Two cable sets, each up to 17 mm thick, rise out of a robot's base through a hollow hub, and this piece keeps dust, splashes and oil drips from following them down. The hub's bore is 48 mm wide and 12 mm deep, and ends on a ledge that is open to 38 mm. The cable sets pass 10.5 mm from the axis, on opposite sides. Hub and cables turn together, so nothing rubs. The cables carry plugs at both ends and are already in place when this piece goes in; it must come out again when they are changed. The need is 1,000 a year.

Nothing slides here, so a plain rubber plug is enough. It is cut by water jet from 12 mm NBR sheet, which withstands oil and fills the bore flush. A laser would char and taper the rim of rubber this thick, which has to seal, and its fumes are toxic. A mould would add a tool for a shape that has no third dimension.

The disc is 50.6 mm across, 2.6 mm more than the bore. That squeeze seals the rim and holds the disc on its ledge without glue.

Two 17 mm holes lie 21 mm apart. This leaves 4 mm of rubber between them and 6.3 mm outside each. The fitter slits the disc to each hole, lays it round the cables and beds them in sealant. The squeeze in the bore then holds the slits shut. To change a cable set, the disc is pulled out and opened again.

The part in build123d (millimetres):

```python
"""Guide seal."""

import math
from build123d import *

def polar(r, angle, x=0, y=0):
    return x + r * math.cos(math.radians(angle)), y + r * math.sin(math.radians(angle))


UP = (0, 0, 1)
GUIDE_SEAL = (48, 12, 1.3)
GUIDE_HOLES = [polar(10.5, 215), polar(10.5, 35)]  # one for each harness
CLAMP_BORE = 17


def holes(d, spots):
    with Locations(*[spot[:2] for spot in spots]):
        Circle(d / 2, mode=Mode.SUBTRACT)


def guide_seal_flat():
    """Larger than its seat; the fitter slits it to each hole, and beds the cables in sealant."""
    with BuildSketch() as flat:
        Circle(GUIDE_SEAL[0] / 2 + GUIDE_SEAL[2])
        holes(CLAMP_BORE, GUIDE_HOLES)
    return flat.sketch


flat = guide_seal_flat()
thickness = GUIDE_SEAL[1]

with BuildPart() as plate:
    extrude(flat, thickness, dir=UP)

result = plate.part
```
